- Fixed axle of a sweeper's front wheel, between the two legs of a steel fork.
- Datum: inner face of one leg. The other leg's inner face is at 132 mm. Each leg has an 11 mm hole for an M10 screw.
- A loose sleeve, 26 bore and 32 outside, fills 0 to 14 mm.
- Two 6205 bearings, 25 bore, with a spacer between them, fill 14 to 80 mm. Their inner rings must be clamped.
- Tyre centre: 66 mm. Load: 1,750 N, three times that over kerbs.
- The wheel must come out for a tyre change.
- Wet and gritty. 300 a year.

The screws at the ends have to do two jobs: hold the axle in the fork and clamp the bearing stack. So the axle has two diameters. It is 25 mm through sleeve and bearings, then 32 mm from 80 to 132 mm, and that step is the stop for the last ring. At the sleeve's end it is 0.3 mm short, so the leg presses on the sleeve and not on the axle.

Taken as a beam with a central load, it sees 5,250 × 132/4 = 173 N m at worst, or 113 MPa in the 25 mm part. Both M10 threads, 22 mm deep, end well away from the middle.

Each leg passes on 2,625 N by friction. An M10 screw clamping with about 25 kN holds some 3.7 kN at a friction of 0.15.

Nothing is welded here, so I turn it from C45 and zinc it. Two screws out, and the wheel drops with its axle.

CAD program (OpenSCAD, mm):

```openscad
// Front axle, along z. z = 0 is where sleeve and first bearing meet, 14 mm from the datum leg's inner face.

$fn = 96;
eps = 0.01;

PITCH = 1.5;  // M10
HUB_L = 66;
TYRE_MID = 52;  // the tyre's centre, from z = 0
FORK_X = HUB_L;
BOTTOM = TYRE_MID - FORK_X + 0.3;
TOP = TYRE_MID + FORK_X;
FRONT_AXLE = [[23, BOTTOM], [25, BOTTOM + 1], [25, HUB_L], [32, HUB_L], [32, TOP - 1], [30, TOP]];
END_THREAD = 22;

// Revolves corners (diameter, z) about z.
module turned(profile) {
    rotate_extrude()
        polygon([for (p = profile) [p[0] / 2, p[1]]]);
}

// A tapped hole on the axis, going up from z = 0; the drill runs on past the thread.
module tapped_end(d, depth) {
    core = d - PITCH;
    tip = depth + 4 * PITCH;
    turned([[0, -eps], [d, -eps], [d, depth], [core, depth], [core, tip], [0, tip + 0.3 * core]]);
}

difference() {
    turned(concat([[0, BOTTOM]], FRONT_AXLE, [[0, TOP]]));
    translate([0, 0, BOTTOM])
        tapped_end(10, END_THREAD);
    translate([0, 0, TOP])
        mirror([0, 0, 1])
            tapped_end(10, END_THREAD);
}
```
